- Job: carries one steered wheel of a warehouse robot and turns it ±90°. 200 a year.
- Datum: top face of the wheel's bracket, heights upward in mm. The bracket has a 20 bore and four M6 threads on a 46 circle.
- A fixed carrier begins at 12. In it sit a lip seal for a 32 shaft (12 to 19), a taper roller bearing 25 x 47 x 15 (19 to 34) and a ball bearing 25 x 47 x 12 (48 to 60).
- An M20 x 1 locknut, 6 high, tightens down on the upper bearing.
- The steering servo's socket, 69 to 83, is 18 round with flats 15 apart.
- The wheel motor's 6 mm lead must come up to the servo's hollow middle without being wound round anything.
- Loads: 450 N upright, 360 N sideways at the floor (272 below the datum), 25 N m of steering torque.

The lead decides the layout. If it rises on the steering axis, steering only twists it, so the shaft is hollow with an 11 mm bore, chamfered 3 mm where the lead enters.

Everything else is round and stacked in order of assembly: a 59 mm flange with a short pilot, the 32 mm seal land, 25 mm bearing seats, M20 x 1 thread and an 18 mm end with milled flats. I turn it from C45 and grind the seats. The flange is 8 thick with 4 mm counterbores, so the M6 heads end 2 mm below the carrier.

A side force of 360 N bends the shaft at the lower bearing's shoulder with 360 x 0.291 = 105 N m. The hollow 25 mm section has 1,476 mm³, so it sees 71 MPa, which is low for this steel. But that leaves out the notch: a sharp inside corner at that shoulder would have a peak that no sum can bound, and a crack could start there. So the corner has a 0.5 mm radius, which still clears the bearing's own 0.6 mm corner; the peak there is about 2.4 x 71 = 170 MPa, which C45 bears. At the flats only 2 mm remains over the bore, and that is the place to watch in a steering test.

CAD program (FreeCAD, mm):

```python
"""Steering shaft. The hub motor's lead rises through it on the steering axis, so that steering only twists it.
Heights here are from the floor: the brief's datum is at z = 272."""

import math
import FreeCAD as App
import Part
from FreeCAD import Vector

PLAY = 0.04  # on the diameter, at pilots and bonded seats
FIRM = 0.01
CLEARANCE = {2: 2.4, 2.5: 2.9, 3: 3.4, 4: 4.5, 5: 5.5, 6: 6.6, 8: 9, 10: 11}  # ISO 273
CAP_HEAD = {2: 3.8, 2.5: 4.5, 3: 5.5, 4: 7, 5: 8.5, 6: 10, 8: 13, 10: 16}  # ISO 4762
BEARINGS = {"6700": (10, 15, 4, 11.8), "6802": (15, 24, 5, 17.9), "6805": (25, 37, 7, 28.8),
            "6005": (25, 47, 12, 32), "32005": (25, 47, 15, 34)}  # bore, outside, width, inner ring; the ball bearings are sealed (2RS)
AXLE_PILOT = 20
FORK_TOP = 272
KINGPIN_PCD = 46
CARRIER_Z = (284, 342)
UPPER_BEARING_Z = 320
DRIVE_D = 18
DRIVE_FLATS = 15
KINGPIN_BORE = 11
KINGPIN_SEAL = (32, 47, 7)


def circle_of(pcd, count, start=0):
    return [polar(pcd / 2, start + 360 * k / count) for k in range(count)]


def polar(radius, angle):
    return radius * math.cos(math.radians(angle)), radius * math.sin(math.radians(angle))


def screw_holes(head, far, d, centres, sink):
    """Cutters for screws along z, with their heads sunk from the height head down."""
    holes = []
    for x, y in centres:
        holes.append(Part.makeCylinder(CLEARANCE[d] / 2, head - far, Vector(x, y, far)))
        holes.append(Part.makeCylinder((CAP_HEAD[d] + 0.6) / 2, sink, Vector(x, y, head - sink)))
    return holes


def turn(*corners):
    """Revolves square corners (diameter, z) about z; a third figure chamfers the corner, a negative one rounds it."""
    points = [Vector(c[0] / 2, 0, c[1]) for c in corners]
    sizes = [c[2] if c[2:] else 0 for c in corners]
    starts, ends = [], []
    for k, p in enumerate(points):
        before, after = points[k - 1] - p, points[(k + 1) % len(points)] - p
        starts.append(p + before.normalize() * abs(sizes[k]))
        ends.append(p + after.normalize() * abs(sizes[k]))
    edges = []
    for k, (p, size, a, b) in enumerate(zip(points, sizes, starts, ends)):
        if size > 0:
            edges.append(Part.LineSegment(a, b).toShape())
        elif size < 0:
            centre = a + b - p
            middle = centre + (p - centre).normalize() * -size
            edges.append(Part.Arc(a, middle, b).toShape())
        edges.append(Part.LineSegment(b, starts[(k + 1) % len(points)]).toShape())
    return Part.Face(Part.Wire(edges)).revolve(Vector(0, 0, 0), Vector(0, 0, 1), 360)


KINGPIN_D = BEARINGS["6005"][0] + FIRM
NUT_Z = UPPER_BEARING_Z + BEARINGS["6005"][2]
KINGPIN_THREAD, KINGPIN_TOP, KINGPIN_FLANGE = (NUT_Z + 1.5, NUT_Z + 7), 354, 8  # M20 x 1
LOWER_BEARING_Z = CARRIER_Z[0] + KINGPIN_SEAL[2]
KINGPIN_ROOT_R = 0.5  # at the most bent section; clears the lower bearing's own corner of 0.6

face, (start, end), pilot, land = FORK_TOP + KINGPIN_FLANGE, KINGPIN_THREAD, FORK_TOP - 4, KINGPIN_SEAL[0]
shaft = turn((KINGPIN_BORE, pilot, 3), (AXLE_PILOT - PLAY, pilot, 0.5), (AXLE_PILOT - PLAY, FORK_TOP), (59, FORK_TOP, 0.5), (59, face, 0.5), (land, face),
             (land, LOWER_BEARING_Z, 0.8), (KINGPIN_D, LOWER_BEARING_Z, -KINGPIN_ROOT_R), (KINGPIN_D, start - 2, 0.5), (18.4, start - 2), (18.4, start), (20, start), (20, end, 0.7),
             (DRIVE_D, end), (DRIVE_D, KINGPIN_TOP, 0.5), (KINGPIN_BORE, KINGPIN_TOP, 0.8))
flats = [Part.makeBox(10 - DRIVE_FLATS / 2, 20, KINGPIN_TOP - end - 1, Vector(x, -10, end + 1)) for x in (DRIVE_FLATS / 2, -10)]
holes = screw_holes(face, FORK_TOP, 6, circle_of(KINGPIN_PCD, 4, 45), 4)
for cutter in flats + holes:
    shaft = shaft.cut(cutter)

result = shaft.removeSplitter()
Part.show(result)
```
